At the centre of a wall clock a pair of display gears must turn freely round the fixed threaded bush of the clock movement, without touching the hand shafts inside it.

- Datum: the front of the dial's floor, aluminium, 2 mm thick, with a 10 mm bore that sets the gears' axis.
- Bush: 8 mm outside, from behind the floor to 23 mm in front. Its nut, over a washer 14 mm across, clamps the movement against the back of the floor. The clamping force has to pass through this part, not through the gears.
- Gears: one common ABS hub, 14.7 mm long, 10 mm bore at the rear, drafted to 10.26 mm at the front, rear face nominally 2 mm in front of the floor, end play 0.4 mm shared equally front and back.
- The gears mesh with a motor gear on the same dial at 0.3 mm of backlash, so play at the floor counts.
- 2.1 rpm, oiled once. 20,000 a year.

What is needed is a spacer, a bearing and a locating spigot in one round piece. It is cold-headed from C260 brass as a flanged cup whose floor is then pierced out, which wastes far less than boring it from bar.

The 9.92 mm spigot fits the dial's bore with 0.08 mm of play, so the dial and not the bush sets the gears' centre. The 8.2 mm bore clears the bush. The spigot is 1.8 mm long and stops 0.2 mm short of the floor's back, so the nut's force closes on the floor through the flange.

That flange is 13 mm across and 1.8 mm thick, and its front is the gears' thrust face. The journal is 9.75 mm, 0.25 mm under the hub's bore at its narrow rear end, and 15.1 mm long: the 14.7 mm hub plus 0.4 mm. However hard the nut is tightened, the gears stay free.

The model, in FreeCAD:

```python
"""Sleeve. z runs toward the front from the dial's face; the datum, the front of the dial's floor, is at z = -4.5."""

import FreeCAD as App
import Part
from FreeCAD import Vector

DIAL_T = 2
FLOOR_Z = -4.5  # front of the dial's floor
FLOOR_BACK = FLOOR_Z - DIAL_T
GEAR_Z = -2.5
END_PLAY = 0.4
LARGE_TOP = 12.2
SEAT_Z = GEAR_Z - END_PLAY / 2
SLEEVE_D, SLEEVE_BORE, SLEEVE_FLANGE = 9.75, 8.2, 13
SLEEVE_HOLE, SLEEVE_PLAY = 10, 0.08  # its spigot in the dial's bore sets the centre gears' axis
SLEEVE_BACK, SLEEVE_TOP = FLOOR_BACK + 0.2, LARGE_TOP + END_PLAY / 2


def sleeve_profile():
    """Radius and height, from the bore at the back round the spigot, the thrust flange and the journal."""
    bore, spigot, flange = SLEEVE_BORE / 2, (SLEEVE_HOLE - SLEEVE_PLAY) / 2, SLEEVE_FLANGE / 2
    return [(bore, SLEEVE_BACK), (spigot, SLEEVE_BACK), (spigot, FLOOR_Z), (flange, FLOOR_Z), (flange, SEAT_Z),
            (SLEEVE_D / 2, SEAT_Z), (SLEEVE_D / 2, SLEEVE_TOP), (bore, SLEEVE_TOP)]


def outermost(shape, z):
    """The largest circular edge at height z."""
    circles = [e for e in shape.Edges if isinstance(e.Curve, Part.Circle) and abs(e.Curve.Center.z - z) < 1e-5]
    return max(circles, key=lambda e: e.Curve.Radius)


points = [Vector(r, 0, z) for r, z in sleeve_profile()]
profile = Part.Face(Part.makePolygon(points + points[:1]))
result = profile.revolve(Vector(0, 0, 0), Vector(0, 0, 1), 360)
result = result.makeFillet(0.3, [outermost(result, SLEEVE_BACK)])  # spigot
result = result.makeFillet(0.3, [outermost(result, FLOOR_Z), outermost(result, SEAT_Z)])  # both rims of the flange
result = result.makeFillet(0.2, [outermost(result, SLEEVE_TOP)])  # journal

Part.show(result)
```
